On the back of a foam toy aircraft, a lid closes the hole above the circuit board and lets a child press the power button through it. Take the centre of the button's top as datum; the 23x15.5 mm hole is centred 2.8 mm behind. The button is 2.4 mm across, moves 0.25 mm and needs 1.6 N. Two posts, 2.6 mm in diameter, stand on the centreline 13.7 mm ahead and 18.1 mm behind, with tops 8.5 mm above the datum; each takes a 1.2 mm screw with a head 2.3 mm wide and 1 mm high. The lid must lie flush with the curved back, which is 11.7 mm above the button and falls to about 10.8 mm at the front post. Rotor openings limit it to 18 mm each side, 19 mm ahead and 26 mm behind. Build 200,000 a year, as light as possible.

The button lies almost 12 mm down, so the lid has to carry its own key. I mould both in one piece of PP, which stands repeated bending, and avoid a separate button and spring.

The plate is 0.8 mm thick and follows the back. A 0.8 mm slit frees a key of 18.4 × 12.2 mm, which hangs on a neck 6.6 mm wide, 8.7 mm behind the button. A plunger under the key ends 0.3 mm above the button, so the switch is not held down by a small error in height. The key then moves 0.55 mm there for a full press.

A narrow tongue at each end reaches the posts. Round each screw a 4.6 mm boss slips 0.8 mm over the post and locates the lid. The heads sit in 2.7 mm recesses on 0.8 mm floors, which puts them below the surface.

The part in build123d (millimetres):

```python
"""Top cover. Flush with the back; a slit leaves the power key on a springy neck.

The datum, the centre of the button's top, lies at (0, -7.5, 34.3); ahead is -y and up is +z.
"""

import math
from functools import cache
from build123d import *

DECK_Z = 31  # the face on which the foam lies
HUMP_X = (0, 4.5, 9.5, 14.5, 20, 26)
HUMP = [  # y, then the height at each of HUMP_X
    (-50, 41, 40.8, 40.1, 39.2, 37.8, 35.5), (-36, 43.3, 43.1, 42.5, 41.5, 39.8, 36.8), (-22, 45, 44.8, 44.3, 43.3, 41.4, 37.8),
    (-8, 46, 45.9, 45.6, 44.7, 42.4, 38.4), (6, 45.6, 45.7, 46, 45.2, 42.7, 38.6), (20, 44.2, 44.9, 46.2, 45.1, 42.4, 38.6),
    (38, 44, 44.4, 45, 43.8, 41.4, 38.4)]
DRAFT = 0.6
POST_YS, POST_D, POST_TOP = (-21.2, 10.6), 2.6, 42.8  # they carry the top cover
CLEAR_D = 1.4
HEAD_ROOM = 2.7
COVER_T, COVER_BOSS_D, COVER_BOSS_FLOOR = 0.8, 4.6, 0.8
COVER_SOCKET, PILOT_PLAY = 0.8, 0.2  # each boss slips over its post
COVER_PLAN = [(0, -25.5, 0), (3.3, -25.5, 1), (3.3, -14.7, 1.5), (13.6, -14, 6), (14.2, 5.5, 4), (3.3, 5.5, 1.5), (3.3, 15.5, 1), (0, 15.5, 0)]
KEY_W, KEY_L, KEY_R, KEY_ROOT_Y = 18.4, 12.2, 1.5, 1.2
KEY_SLIT, KEY_NECK, PLUNGER_D, KEY_PLAY = 0.8, 6.6, 1.8, 0.3
BOARD_T = 0.8
BOARD_Z = DECK_Z
BOARD_TOP = BOARD_Z + BOARD_T
SWITCH_Y = -7.5
SWITCH_H = 2.5
ABOVE = (Align.CENTER, Align.CENTER, Align.MIN)


def tan(degrees):
    return math.tan(math.radians(degrees))


def rounded_outline(corners, mirrored=False):
    """A face from corners (x, y, radius), mirrored about the centre line if asked."""
    with BuildSketch() as outline:
        with BuildLine():
            Polyline(*[c[:2] for c in corners], close=True)
        make_face()
        for x, y, radius in corners:
            if radius:
                fillet(outline.vertices().sort_by_distance((x, y, 0))[0], radius)
        if mirrored:
            mirror(about=Plane.YZ)
    return outline.sketch


def column(sketch, z0, z1, less=None):
    """The prism of a plan sketch between two heights, less a solid that forms its floor."""
    with BuildPart() as prism:
        with BuildSketch(Plane.XY.offset(z0)):
            add(sketch)
        extrude(amount=z1 - z0, dir=(0, 0, 1))
        if less:
            add(less, mode=Mode.SUBTRACT)
    return prism.part


def peg(x, y, d, z0, z1, flare):
    """A cone that has diameter d at z0 and widens toward z1 by the angle flare."""
    radii = (d / 2, d / 2 + abs(z1 - z0) * tan(flare))
    with BuildPart() as cone:
        with Locations((x, y, min(z0, z1))):
            Cone(*(radii if z1 > z0 else radii[::-1]), abs(z1 - z0), align=ABOVE)
    return cone.part


@cache
def hump(drop=0):
    """The back between the four ducts, which parts aft into two engine nacelles."""
    with BuildPart() as back:
        for y, *heights in HUMP:
            ridge = [(x, z - drop) for x, z in zip(HUMP_X, heights)]
            ridge = [(-x, z) for x, z in ridge[:0:-1]] + ridge
            with BuildSketch(Plane.XZ.offset(-y)):
                with BuildLine():
                    add(Edge.make_spline([Vector(p) for p in ridge], parameters=[x for x, _ in ridge]))
                    Polyline(ridge[-1], (HUMP_X[-1], DECK_Z + 3 - drop), (-HUMP_X[-1], DECK_Z + 3 - drop), ridge[0])
                make_face()
        loft()
    return back.part


with BuildSketch() as plan:
    add(rounded_outline(COVER_PLAN, mirrored=True))
    with BuildSketch(mode=Mode.SUBTRACT):
        with Locations((0, KEY_ROOT_Y - KEY_L / 2)):
            RectangleRounded(KEY_W + 2 * KEY_SLIT, KEY_L + 2 * KEY_SLIT, KEY_R + KEY_SLIT)
            RectangleRounded(KEY_W, KEY_L, KEY_R, mode=Mode.SUBTRACT)
        with Locations((0, KEY_ROOT_Y)):
            Rectangle(KEY_NECK, 3, mode=Mode.SUBTRACT)
with BuildPart() as cover:
    add(column(plan.sketch, 36, 50, hump(COVER_T)))
    add([peg(0, y, COVER_BOSS_D, POST_TOP - COVER_SOCKET, 50, DRAFT) for y in POST_YS])
    add(peg(0, SWITCH_Y, PLUNGER_D, BOARD_TOP + SWITCH_H + KEY_PLAY, 50, 1))
    add(hump(), mode=Mode.INTERSECT)
    add([peg(0, y, HEAD_ROOM, POST_TOP + COVER_BOSS_FLOOR, 50, DRAFT) for y in POST_YS], mode=Mode.SUBTRACT)
    add([peg(0, y, POST_D + PILOT_PLAY, POST_TOP, POST_TOP - 2 * COVER_SOCKET, 15) for y in POST_YS], mode=Mode.SUBTRACT)
    with Locations(*[(0, y, POST_TOP) for y in POST_YS]):
        Hole(CLEAR_D / 2)

result = cover.part
```
